The loose jet stack of a diffusion pump must stay put when the pump is shipped upside down or vented carelessly. One central part holds it down. Heights are above a boss in the middle of the boiler floor.

- Boss: blind M6 × 1 thread, 11 mm deep, under oil.
- A plug with an M6 thread from 421 to 430 mm presses the stack down as it is screwed on.
- A coupling nut, M6, sits from 431 to 449 mm. A screw from above reaches down to 441 mm inside it.
- Worst pull: 280 N.
- It is fitted first, from above through a 193 mm opening, and tightened with a simple hand tool.
- No air may stay trapped in the boss. Oil at 240 °C, high vacuum.
- 400 a year.

The threads at both ends are M6, so a plain 6 mm rod of 304 serves, threaded at its ends. It is 448 mm long: 9 mm in the boss and 439 mm above it. That gives the coupling nut 8 mm of thread and stops 2 mm short of the screw.

The upper thread is 40 mm long, so the plug can run down freely before it meets the stack. Just below it is a 2 mm cross hole; a pin through it tightens the rod. About 16.5 mm² is left there, about as little as at the drilled foot, and 280 N stresses it by 17 MPa.

A 1.5 mm hole runs 14 mm up from the foot and meets a second cross hole, 5 mm above the boss. Air in the blind thread escapes that way. Both ends are chamfered 0.7 mm, to start the threads.

CAD program (FreeCAD, mm):

```python
"""Tie rod, drawn upside down: z = 0 is its upper end, 439 mm above the boss, and z runs down to the foot, 9 mm inside the boss.
The names that end in _Z are depths below the pump's inlet face."""

import FreeCAD as App
import Part
from FreeCAD import Vector

WELD_PLAY = 0.35  # on the diameter, where spun, cut or drawn pieces are welded in
FLOOR_Z = 472
GUTTER_DEPTH = 4
FIN_H = 9
GUTTER_Z = FLOOR_Z + GUTTER_DEPTH
ROD_D = 6
SCREWED_IN = 9
JET_T = 1
CHIMNEY_D = 50.8
JET_BASE = [(36, 0), (50, 0), (50, 31), (71, 48), (71, 84), (78, 105), (78, 216), (93.7, 216), (93.7, 258)]
THIRD_STAGE = [((CHIMNEY_D + WELD_PLAY) / 2, 0), (33, 0), (33, 18), (39, 24), (39, 87), (51.35, 87), (51.35, 94), (83, 149)]
SECOND_STAGE = [(15.5, 0), (19, 0), (19, 58), (24, 76), (34.35, 76), (34.35, 82), (51, 116)]
BASE_Z = GUTTER_Z - JET_BASE[-1][1]
THIRD_Z = BASE_Z - JET_T - THIRD_STAGE[4][1]
SECOND_Z = THIRD_Z - JET_T - SECOND_STAGE[3][1]
JET_PLUG_H = 13
JET_PLUG_BOSS = 6
TOP_CAP_Z = SECOND_Z - JET_T - JET_PLUG_H - JET_PLUG_BOSS
ROD_Z = TOP_CAP_Z - 9
ROD_L = FLOOR_Z - FIN_H + SCREWED_IN - ROD_Z
ROD_HOLE, ROD_TOMMY, ROD_VENT = 2, 46, 14  # a pin in one cross hole tightens the rod; the other vents the boiler's blind hole
VENT_D = 1.5
X = Vector(1, 0, 0)


def pin(d, length, edge=0):
    p = Part.makeCylinder(d / 2, length)
    if edge:
        p = p.makeChamfer(edge, [e for e in p.Edges if isinstance(e.Curve, Part.Circle)])
    return p


rod = pin(ROD_D, ROD_L, 0.7)
holes = [Part.makeCylinder(VENT_D / 2, ROD_VENT, Vector(0, 0, ROD_L - ROD_VENT))]
for z in (ROD_TOMMY, ROD_L - ROD_VENT):
    holes.append(Part.makeCylinder(ROD_HOLE / 2, 2 * ROD_D, Vector(-ROD_D, 0, z), X))
for hole in holes:
    rod = rod.cut(hole)

result = rod.removeSplitter()
Part.show(result)
```
